This hinge plate, one of two per autoclave and 800 a year, carries a door cover of about 1.6 kg on a 6 mm upright pin whose axis stands 19 mm in front of the cabinet's front plate. The front plate has two upright slots for M4, 30 and 46 mm to the right of the axis, in which the hinge slides down 8 mm with the cover; at the bottom of that travel the screws sit 15 mm above the face on which the cover's bar rests, and only the rear of the front plate can still be reached. As the cover opens by 92 degrees under a pull of up to 70 N, the rear edge of its side wall sweeps round the axis at a radius of 18.6 mm and ends between hinge and front plate, 8 to 11.5 mm ahead of the plate and up to 15 mm right of the axis.

The cover's own side wall decides the shape: it must swing in behind the hinge. So the hinge is cranked. A flat arm carries the pin, with its rear edge 12 mm ahead of the front plate, and only from 23 mm right of the axis does it step back to the plate. The open wall lies in that pocket, about 0.5 mm behind the arm.

One fold in 3 mm sheet makes the rest, a wall 30 mm square against the front plate. Its two holes are tapped M4. The screws are put in beforehand and act as studs, since nobody can reach their heads behind the cover, and the nuts go on from the rear.

I use laser-cut 304, bare and tumbled. The pin is pressed into a hole reamed to 5.96 mm. If one hinge carries the whole cover, the narrowest part of the arm sees 16 × 23 / (14 × 3² / 6) = 18 MPa.

CAD program (OpenSCAD, mm):

```openscad
// Cover hinge. The pin's axis stands at PIVOT, the front plate's face is y = 0,
// and the cover's bar rests on the arm's upper face, z = T.

$fn = 96;

PIVOT = [11, -19];
PIVOT_D = 6;
COVER_HINGE_SCREWS = [[41, 18], [57, 18]];
T = 3;
eps = 0.01;

function unit(v) = v / norm(v);

// Points of the arc of radius r that rounds corner p between a and b.
function arc(a, p, b, r) =
    let (
        u = unit(a - p),
        v = unit(b - p),
        half = acos(u * v) / 2,
        c = p + unit(u + v) * r / sin(half),
        from = p + u * r / tan(half) - c,
        start = atan2(from.y, from.x),
        sweep = sign(cross(p - a, b - p)) * (180 - 2 * half),
        steps = ceil($fn / 4)
    )
    [for (i = [0 : steps]) c + r * [cos(start + sweep * i / steps), sin(start + sweep * i / steps)]];

// A face from corners [x, y] or [x, y, radius].
module outline(corners) {
    n = len(corners);
    xy = [for (c = corners) [c.x, c.y]];
    polygon([
        for (i = [0 : n - 1])
            each len(corners[i]) == 3
                ? arc(xy[(i + n - 1) % n], xy[i], xy[(i + 1) % n], corners[i][2])
                : [xy[i]]
    ]);
}

// Sheet on z = 0 with a back wall of this height folded up, inside radius t.
module pan(length, width, t, back) {
    rotate([90, 0, 90])
        linear_extrude(length)
            outline([
                [0, 0], [width, 0, 2 * t], [width, back],
                [width - t, back], [width - t, t, t], [0, t]
            ]);
}

difference() {
    union() {
        translate([34, -10, 0])
            pan(30, 10, T, back = 30);
        linear_extrude(T)
            outline([
                [4, PIVOT.y - 7, 6], [64, PIVOT.y - 7, 12], [64, -8],
                [34, -8], [34, PIVOT.y + 7, 3], [4, PIVOT.y + 7, 6]
            ]);
    }

    translate([PIVOT.x, PIVOT.y, -eps])
        cylinder(d = PIVOT_D - 0.04, h = T + 2 * eps);

    for (s = COVER_HINGE_SCREWS)
        translate([s[0], eps, s[1]])
            rotate([90, 0, 0])
                cylinder(d = 4, h = T + 2 * eps);
}
```
